Between a robot's tool flange and its welding torch the path for stray welding current must be cut, at up to about 100 V, without losing the torch's position. The flange is 78 mm wide, with a 55 mm spigot 4 mm long, a 45 mm recess inside it, six M4 threads on a 66 mm circle from 0° and a 4 mm insulating dowel on that circle at 30°. The torch's aluminium adapter has a matching 55 mm recess, 3.5 mm deep. The screws run through in insulating sleeves of 6.5 mm. A cable passes down the middle. The tool's moment is 10 N·m, and spatter and metal dust settle on the outside. One is fitted to each of 500 robots a year.

The part carries position as well as voltage, so it must be stiff and must not creep under six screws. Phenolic laminate does that; it is turned from rod and drilled in a jig.

It is a disc as wide as the flange and 9 mm thick, so dust has 9 mm to bridge on the outside. One face has a 55 mm recess, 4.5 mm deep, for the flange's spigot. The other has a spigot of 54.96 mm, 3 mm long, for the adapter. Both are half a millimetre clear at the end, so the flat faces carry the moment. Between the recess's floor and the adapter's face 4.5 mm of solid laminate remain.

The bore is 45 mm, flush with the flange's recess. The screw holes are 6.6 mm for the sleeves, which leaves 2.2 mm of wall to the recess. A 4.05 mm hole lets the dowel through to clock the torch.

CAD program (FreeCAD, mm):

```python
"""Insulator. z is the flange's axis: the flange's face is at z = -143, the torch lies toward -z, and angles count from +x."""

import math
import FreeCAD as App
import Part
from FreeCAD import Vector

Z = Vector(0, 0, 1)
PLAY = 0.04  # off a spigot that enters a bore
GLUE_GAP = 0.05  # round a pin that is set in retaining compound

TOOL_FACE = -143
TOOL_D = 78
TOOL_DOWEL_D = 4
TOOL_SPIGOT, TOOL_RECESS, TOOL_CIRCLE = 55, 45, 66
INSULATOR_T = 9
ADAPTER_TOP = TOOL_FACE - INSULATOR_T


def polar(r, degrees):
    return r * math.cos(math.radians(degrees)), r * math.sin(math.radians(degrees))


def ring(diameter, count, start=0):
    return [polar(diameter / 2, start + 360 * k / count) for k in range(count)]


def rod(diameter, low, high, at):
    return Part.makeCylinder(diameter / 2, high - low, Vector(*at, low))


TOOL_DOWEL = polar(TOOL_CIRCLE / 2, 30)
DOWEL_HOLE = TOOL_DOWEL_D + GLUE_GAP
ADAPTER_HOLE_D = 6.6

start = ADAPTER_TOP - 3
step = TOOL_FACE - 4.5
edge = 0.5
spigot_r = (TOOL_SPIGOT - PLAY) / 2
flange_r = TOOL_D / 2
bore_r = TOOL_RECESS / 2
recess_r = TOOL_SPIGOT / 2

# corners (r, z), with every edge that stands out chamfered
outside = [
    (spigot_r - edge, start),
    (spigot_r, start + edge),
    (spigot_r, ADAPTER_TOP),
    (flange_r - edge, ADAPTER_TOP),
    (flange_r, ADAPTER_TOP + edge),
    (flange_r, TOOL_FACE - edge),
    (flange_r - edge, TOOL_FACE),
]
inside = [
    (bore_r + edge, start),
    (bore_r, start + edge),
    (bore_r, step - edge),
    (bore_r + edge, step),
    (recess_r, step),
    (recess_r, TOOL_FACE - edge),
    (recess_r + edge, TOOL_FACE),
]
profile = [Vector(r, 0, z) for r, z in outside + inside[::-1]]

insulator = Part.Face(Part.makePolygon(profile + profile[:1])).revolve(Vector(0, 0, 0), Z, 360)
holes = [rod(ADAPTER_HOLE_D, ADAPTER_TOP, TOOL_FACE, p) for p in ring(TOOL_CIRCLE, 6)]
holes.append(rod(DOWEL_HOLE, ADAPTER_TOP, TOOL_FACE, TOOL_DOWEL))

result = insulator.cut(holes)
Part.show(result)
```
